- Clamps a sheet-steel spring plate against a shoulder on a hollow post.
- Thread on the post: M35 × 1.5. The post's end stands 8.1 mm beyond the plate and meets a shaft shoulder, so the nut may not stick out past it.
- Tightened once with a socket to 100 N m, over thread lock, while a press holds the spring down.
- In service the spring pushes on it with 540 to 670 N.
- It should support the plate out to at least radius 22 mm.
- Splashed water and dust, −30 to 110 °C.
- 20,000 a year.

With 8.1 mm of post available, a 6 mm nut stays 2.1 mm inside the end and has four turns of thread.

The load comes from tightening, not from the spring: 100 / (0.2 × 0.035) = 14 kN. Counting only half the thread's length as steel in shear, that is 14,300 / (π × 35 × 3) = 43 MPa. Mild steel S235 is enough.

A hexagon of 46 mm across flats fits a socket, leaves 5.5 mm of wall over the thread and supports the plate to radius 23. Hexagons are blanked and pierced from plate, which avoids boring a 35 mm hole from solid. They are then faced, bored, threaded and zinc plated. The corners are rounded to 3 mm, and a 30° bevel on the outer face leads the socket on.

CAD program (OpenSCAD, mm):

```openscad
// Ring nut.

$fn = 192;

EDGE = 0.4;
THREAD_D = 35;
NUT_FLATS = 46;
NUT_T = 6;
NUT_BEVEL = 30;

eps = 0.01;

module nut() {
    fillet = NUT_T / 2;
    difference() {
        linear_extrude(NUT_T)
            offset(r = fillet) offset(delta = -fillet)
                circle(d = NUT_FLATS / cos(30), $fn = 6);
        translate([0, 0, -eps])
            cylinder(d = THREAD_D, h = NUT_T + 2 * eps);
    }
}

flat = NUT_FLATS / 2 - EDGE;
reach = NUT_FLATS / 8;

module bevel() {
    rotate_extrude()
        polygon([
            [flat - eps / tan(NUT_BEVEL), -eps],
            [flat + reach, -eps],
            [flat + reach, reach * tan(NUT_BEVEL)]
        ]);
}

difference() {
    nut();
    bevel();
}
```
